Gear noise from a servo must not reach the thin panel that it is screwed to. One of these sits at each of the four fixing points, so 400,000 are needed a year.

Measured from the hole's axis and the flange's mid-plane:

- Servo flange: plastic, 2.5 mm thick; hole 4.4 mm, open to the flange's end through a slot 2.8 mm wide. The part is pushed in through that slot by hand and must then stay.
- Screw: 2.6 mm, through the middle.
- The servo's body stands 4.1 mm away; the next fixing point is 10 mm away.
- Sideways load: up to 42 N at one point, for seconds, when the arm is held.
- Indoor use; grease may get on it.

The flange must touch neither the panel nor the screw, so the part has a neck inside the hole and a lip on each side of the flange. Rubber does this in one piece; NBR because it resists grease.

The neck is 4.4 mm across with a 2.8 mm bore, which leaves walls of 0.8 mm. Pressed flat they measure 1.6 mm, pass the 2.8 mm slot and spring open behind it.

The lips are 6.4 mm across and 1.4 mm thick. They overlap the flange by 1 mm, except toward its open end, and stay 0.9 mm clear of the body. Their ends are rounded by 0.5 mm.

At the worst load the screw presses on the neck with 42 / (2.6 × 2.5) = 6.5 MPa, for seconds only.

It is pressed between two mould halves that meet in a plane through the axis, round a core pin, because the groove would lock in a mould that opens along the axis.

The part in build123d (millimetres):

```python
"""Mounting grommet."""

from build123d import *

FLANGE_T = 2.5
MOUNT_D = 4.4
GROMMET_D, GROMMET_BORE, GROMMET_LIP = 6.4, 2.8, 1.4


def half_section(*points):
    """A closed outline of (radius, height) points, to be revolved about z; a third number rounds that corner."""
    with BuildSketch(Plane.XZ) as section:
        with BuildLine():
            Polyline(*(point[:2] for point in points), close=True)
        make_face()
        for r, z, corner in (point for point in points if len(point) == 3):
            fillet(section.vertices().sort_by_distance((r, z))[0], corner)
    return section.sketch


half, bore, waist, rim = FLANGE_T / 2, GROMMET_BORE / 2, MOUNT_D / 2, GROMMET_D / 2
with BuildPart() as grommet:
    revolve(half_section((bore, -half - GROMMET_LIP), (rim, -half - GROMMET_LIP), (rim, -half), (waist, -half), (waist, half),
                         (rim, half), (rim, half + GROMMET_LIP), (bore, half + GROMMET_LIP)), Axis.Z)
    ends = grommet.edges().filter_by(GeomType.CIRCLE).group_by(Axis.Z)
    fillet(ends[0] + ends[-1], 0.5)

result = grommet.part
```
